- Closes a toy quadcopter's body from below and holds its battery.
- Datum: x to nose, y left, z up from the floor.
- Upper shell: joint at z = 17.5, x −29 to 29.8, y ±15.6; within y ±6.3 it runs from −29.3 to 31.5. Under its two wings it reaches y ±20.3, within about x ±8.4. Its 3 mm bosses end there at (24.3, 9.6) and (−24.3, −9.6), for 1.4 × 5 screws from below.
- Cell: up to 32 × 20.5 × 7.2, some only 30 long; centre x = 0.6, underside z = 11.4, put in from below.
- Door: 38.7 × 23.1, centre x = 0.6, inner face z = 10. It hooks in at the rear; its front lug, 6.3 wide, reaches x = 25.35 and z = 11.15. Its 1.4 × 8 screw at x = 23.2 has a 4.6 waist under the head and must stay in the door when loosened.
- Cell leads, with a 6.2 × 3.4 plug, leave under the tail. The plug's socket looks out through the tail, underside z = 19.8; the upper shell's notch under it, 7.3 wide at the joint, must be closed.
- Infrared emitter, pressed into the upper shell from behind: along x at y = 0, z = 27.6, the back of its 3.8 mm flange at x = 24.4. It needs backing, so that it can't be pushed in.
- Two beams hinged at y ±23.8, z 24.7 fold down 85° and need a stop. Folded, their undersides reach in to y ±20.3 at z = 17.5.
- It lands on hard floors. 100,000 a year.

The cell has to drop in from below and yet be held from above. I mould the belly in ABS, 1.0 mm thick, with two hoops over the cell's ends. The mould's steel rises through the door opening and forms their undersides, so no slide is needed. The bay opens downward by 3° and leaves 0.3 mm round the largest cell at its seat. Tabs on the hoops reach inward until 25 mm stays open, so they also hold a 30 mm pack.

A shoulder on each side, 20.3 mm from the centreline, stops the folded beam. Collars at the seam take the upper shell's bosses. Two screws hold one diagonal, and ribs keep the other two corners flush.

The door screw's boss starts with a plain bore 3.6 mm long. The loosened thread, 3.4 mm long, lies free in it while the screw stays in the door. A window of 4.6 × 7.2 mm under the tail lets the plug through.

The emitter's backing is still too weak. Its post is 1.9 mm thick at the root and takes the flange's push about 7 mm higher, so at 40 MPa the ABS yields under about 4 N, and a fingertip gives more. The post must become a rib 1.7 mm thick from x = 20.9 to 24.1, standing on the door screw's boss and the rib behind it. That bears about 16 N; a push on the emitter's lens must then show whether it is enough.

CAD program (build123d, mm):

```python
"""Belly."""

import functools
import math
from build123d import *

WALL, DRAFT, CORE_DRAFT, RIB_DRAFT, SHUT_DRAFT = 0.9, 1.5, 0.7, 0.55, 3.5  # ABS mouldings, at the thinnest wall that fills; steel shuts on steel at SHUT_DRAFT
UP = (Align.CENTER, Align.CENTER, Align.MIN)
SIDES = (1, -1)
SCREW_D = 1.4
PILOT_D = 1.1
CLEAR_D = 1.7
BOSS_D = 3
WELL_D = 3.2
SPIGOT_PLAY = 0.25
SPIGOT_DEEP = 0.9
SEAM, NOSE, TAIL, HULL_HALF, HULL_CORNER = 17.5, 29.8, -29, 15.6, 2.4
SPINE_HALF = 6.3
SPINE_NOSE = 31.5
SPINE_TAIL = -29.3
EYE_Z = 27.6
EYE_SEAT = 25.4
FLOOR, BELLY_WALL, BELLY_DRAFT, BILGE, CHIN_DRAFT = 9, 1, 4, 1.6, 14
SOLE = FLOOR + BELLY_WALL  # the inner face of floor and door
KEEL = [(TAIL - 1, 15.4), (-20.8, FLOOR), (26.6, FLOOR), (32.2, 18)]  # x, z
ROOT_Y, ROOT_HALF, ROOT_TOP = 20.3, 8.3, 19  # the belly's shoulder under each wing, which stops the folded beam
SHELL_SCREWS = [(s * 24.3, s * 9.6) for s in SIDES]  # on one diagonal; ribs keep the other two corners flush
CELL_X, CELL_LONG, CELL_WIDE, CELL_THICK, CELL_PLAY = 0.6, 32, 20.5, 7.2, 0.3  # the largest 702030 pack with its protection board; the play is that at its seat
PAD_THICK = 2
PAD_SQUEEZE = 0.6
CELL_Z = SOLE + PAD_THICK - PAD_SQUEEZE
CELL_TOP = CELL_Z + CELL_THICK
BAY_DRAFT, HOOP_WIDE, HOOP_LIP, HOOP_SPAN = 3, 3, 2.2, 25  # tabs on the hoops leave HOOP_SPAN open, so that they hold a pack of 30 as well
PLUG_WIDE = 6.2
PLUG_THICK = 3.4
WINDOW_REAR = -27.2
WINDOW_FRONT = -22.6
WINDOW_HALF = 3.6
DOOR_REAR = -19
DOOR_FRONT = 20.2
DOOR_HALF = 11.8
DOOR_SCREW_X, LUG_END, LUG_HALF, LUG_Z, LUG_TOP = 23.2, 25.6, 3.4, 10.15, 11.15  # the lug is cranked, so that the screw's head lies flush
DOOR_SCREW_LONG = 8
WAIST_LONG = 4.6
BOARD_Z = 23.2
PORT_PLAY = 0.2
LED_FLANGE = 1


def tan(angle):
    return math.tan(math.radians(angle))


def outline(points, inset=0, corner=0):
    """A polygon, drawn anticlockwise."""
    area = sum(a[0] * b[1] - a[1] * b[0] for a, b in zip(points, [*points[1:], points[0]]))
    with BuildSketch() as sketch:
        Polygon(*(points if area > 0 else points[::-1]), align=None)
        if inset:
            offset(amount=-inset, kind=Kind.INTERSECTION)
        if corner:
            fillet(sketch.vertices(), corner)
    return sketch.sketch


def panel(x0, x1, half, inset=0, corner=0):
    return outline([(x0, -half), (x1, -half), (x1, half), (x0, half)], inset, corner)


def prism(plan, z0, z1, draft=DRAFT):
    """The plan at z0, narrowing toward z1."""
    with BuildPart() as post:
        extrude(Plane.XY.offset(z0) * plan, abs(z1 - z0), dir=(0, 0, 1), taper=draft)
        if z1 < z0:
            mirror(about=Plane.XY.offset(z0), mode=Mode.REPLACE)
    return post.part


def across(profile, plane, half):
    """A profile on Plane.XZ or Plane.YZ, drawn out to both sides."""
    with BuildPart() as bar:
        extrude(plane * profile, half, both=True)
    return bar.part


def turned(points):
    """Points (radius, z), closed along the axis and turned about z."""
    with BuildPart() as ring:
        revolve(Plane.XZ * outline([(0, points[0][1]), *points, (0, points[-1][1])]), Axis.Z)
    return ring.part


def post(d, tip, root, lead=0):
    """A boss or core pin, d across at its tip and thicker toward its root; lead chamfers the tip."""
    way = math.copysign(lead, root - tip)
    return turned([*([(d / 2 - lead, tip)] if lead else []), (d / 2, tip + way), (d / 2 + abs(root - tip) * tan(CORE_DRAFT), root)])


def pilot(mouth, deep):
    """The hole that a screw taps from below, with its lead-in."""
    return turned([(SCREW_D / 2 + 0.05, mouth), (PILOT_D / 2 + 0.03, mouth + 0.3), (PILOT_D / 2 - 0.03, mouth + deep)])


def screw_well(seat):
    """From below: room for head and driver, and the hole through the seat."""
    return turned([(WELL_D / 2 + 12 * tan(CORE_DRAFT), seat - 12), (WELL_D / 2, seat), (CLEAR_D / 2, seat), (CLEAR_D / 2, seat + WALL)])


def socket_boss(seat, root):
    """The tube round a screw well; its socket takes the tip of the other half's boss."""
    bore, floor = (BOSS_D + SPIGOT_PLAY) / 2, seat + WALL
    return turned([(bore, floor), (bore, floor + SPIGOT_DEEP), (WELL_D / 2 + WALL, floor + SPIGOT_DEEP), (WELL_D / 2 + WALL + (floor - root) * tan(CORE_DRAFT), root)])


@functools.cache
def belly_skin(inset):
    with BuildPart() as tub:
        add(prism(panel(TAIL, NOSE, HULL_HALF, inset, HULL_CORNER - inset), SEAM, FLOOR + inset, BELLY_DRAFT))
        fillet(tub.faces().sort_by(Axis.Z)[0].edges(), BILGE - inset)
        add(prism(panel(SPINE_TAIL, SPINE_NOSE, SPINE_HALF, inset), SEAM, FLOOR + 2, CHIN_DRAFT))
        add(across(outline([(KEEL[0][0], 25), KEEL[0], (KEEL[1][0] + 2.3, FLOOR - 1.6), (KEEL[2][0] - 1, FLOOR - 1.6), KEEL[3], (KEEL[3][0], 25)], inset), Plane.XZ, 20), mode=Mode.INTERSECT)
    with BuildPart() as roots:
        add(prism(panel(-ROOT_HALF, ROOT_HALF, ROOT_Y, inset), SEAM, FLOOR, BELLY_DRAFT))
        add(across(outline([(-24, 25), (-24, 18), (-13, FLOOR + 2.4), (13, FLOOR + 2.4), (24, 18), (24, 25)], inset), Plane.YZ, 20), mode=Mode.INTERSECT)
    with BuildPart() as skin:
        add([tub.part, roots.part])
    return skin.part


def round_cell(grow):
    """The cell's plan at the floor, with its play and the draft that opens the bay downward."""
    grow += CELL_PLAY + (CELL_TOP - SOLE) * tan(BAY_DRAFT)
    return CELL_LONG / 2 + grow, CELL_WIDE / 2 + grow


def bay():
    """The room for the cell and the door, and the window through which the plug is threaded, all open from below."""
    (ends, half), lip = round_cell(0), CELL_TOP - HOOP_LIP
    with BuildPart() as p:
        add(prism(panel(DOOR_REAR, DOOR_FRONT, DOOR_HALF, corner=0.8), SOLE, FLOOR - 2, 0))
        add(prism(panel(DOOR_FRONT - 1, LUG_END + 0.05, LUG_HALF + 0.05), FLOOR - 0.5, LUG_TOP))
        add(prism(panel(DOOR_REAR + 0.02, DOOR_FRONT - 0.3, half), SOLE, lip, BAY_DRAFT))
        add(prism(panel(CELL_X - ends, CELL_X + ends, half), SOLE, CELL_TOP, BAY_DRAFT))
    return [p.part, prism(panel(WINDOW_REAR, WINDOW_FRONT, WINDOW_HALF, corner=0.6), SEAM - 2, FLOOR, -SHUT_DRAFT)]


def door_screw_hole():
    """A plain bore in which the loosened screw's thread lies."""
    start = LUG_Z + WAIST_LONG
    bore = turned([(CLEAR_D / 2 + 0.2, LUG_TOP), (CLEAR_D / 2 - 0.02, LUG_TOP + 0.3), (SCREW_D / 2 + 0.08, start)])
    return Pos(DOOR_SCREW_X, 0) * (bore + pilot(start, DOOR_SCREW_LONG - WAIST_LONG + 0.6))


def belly_holes():
    return [*bay(), door_screw_hole(), *(Pos(x, y) * screw_well(SEAM - WALL) for x, y in SHELL_SCREWS)]


(ends, half), under_port = round_cell(BELLY_WALL), BOARD_Z - PLUG_THICK - PORT_PLAY
with BuildPart() as fittings:
    with Locations(*SHELL_SCREWS):
        add(socket_boss(SEAM - WALL, FLOOR))
    for x, y in SHELL_SCREWS:
        s, wall = math.copysign(1, y), HULL_HALF - WALL
        rib = [(wall - 1.1, FLOOR), (wall + 0.5, FLOOR), (wall + 0.5, SEAM), (wall - 0.1, SEAM), (wall - 0.3, SEAM + 1.2), (wall - 1, SEAM + 1.2)]
        add(Pos(-x, 0) * (across(outline([(s * u, z) for u, z in rib]), Plane.YZ, 1) & prism(panel(-BELLY_WALL / 2, BELLY_WALL / 2, HULL_HALF), SEAM + 2, FLOOR, -RIB_DRAFT)))
    add([belly_skin(WALL / 2) + Pos(0, 0, SEAM) * Box(70, 2 * HULL_HALF, 5, align=UP)], mode=Mode.INTERSECT)
with BuildPart() as p:
    add(belly_skin(0))
    add(belly_skin(BELLY_WALL), mode=Mode.SUBTRACT)
    add(fittings.part)
    for s in SIDES:  # hoops over the cell on ledges for the door, tongues that rise into the roots of the upper shell's wings
        x0, x1 = sorted((CELL_X + s * (ends - 0.1), CELL_X + s * (ends - HOOP_WIDE - 1.5)))
        with Locations(*((0, t * (DOOR_HALF + 0.1)) for t in SIDES)):
            add(prism(panel(x0, x1, BELLY_WALL), SOLE, SOLE + BELLY_WALL))
        add(prism(panel(CELL_X + s * ends, CELL_X + s * (ends - HOOP_WIDE), half), SOLE, CELL_TOP + BELLY_WALL, BAY_DRAFT))
        add(prism(panel(CELL_X + s * (ends - HOOP_WIDE + 1), CELL_X + s * HOOP_SPAN / 2, 2), CELL_TOP, CELL_TOP + BELLY_WALL))
        add(Pos(0, s * (ROOT_Y - BELLY_WALL / 2)) * prism(panel(-6.9, 6.9, BELLY_WALL / 2), SEAM, ROOT_TOP, 0))
    add(prism(panel(DOOR_FRONT - 0.2, LUG_END + BELLY_WALL + 0.05, LUG_HALF + BELLY_WALL + 0.05), SOLE - 0.2, LUG_TOP + BELLY_WALL))
    add(prism(panel(DOOR_FRONT - 0.15, DOOR_SCREW_X, BELLY_WALL / 2 + 0.08), LUG_TOP, SEAM, RIB_DRAFT))
    with Locations((DOOR_SCREW_X, 0)):  # the door screw's boss runs on as a post that backs the emitter's flange
        add(post(SCREW_D + 2 * BELLY_WALL, LUG_Z + DOOR_SCREW_LONG + 0.6 + WALL, LUG_TOP))
    with Locations((EYE_SEAT - LED_FLANGE - 1.1, 0)):
        add(post(1.7, EYE_Z - 0.7, LUG_Z + DOOR_SCREW_LONG + 1, 0.2))
    add(prism(panel(SPINE_TAIL, SPINE_TAIL + BELLY_WALL, PLUG_WIDE / 2 + PORT_PLAY), SEAM, under_port, 0))  # closes the notch under the battery socket
    add(belly_holes(), mode=Mode.SUBTRACT)

result = p.part
```
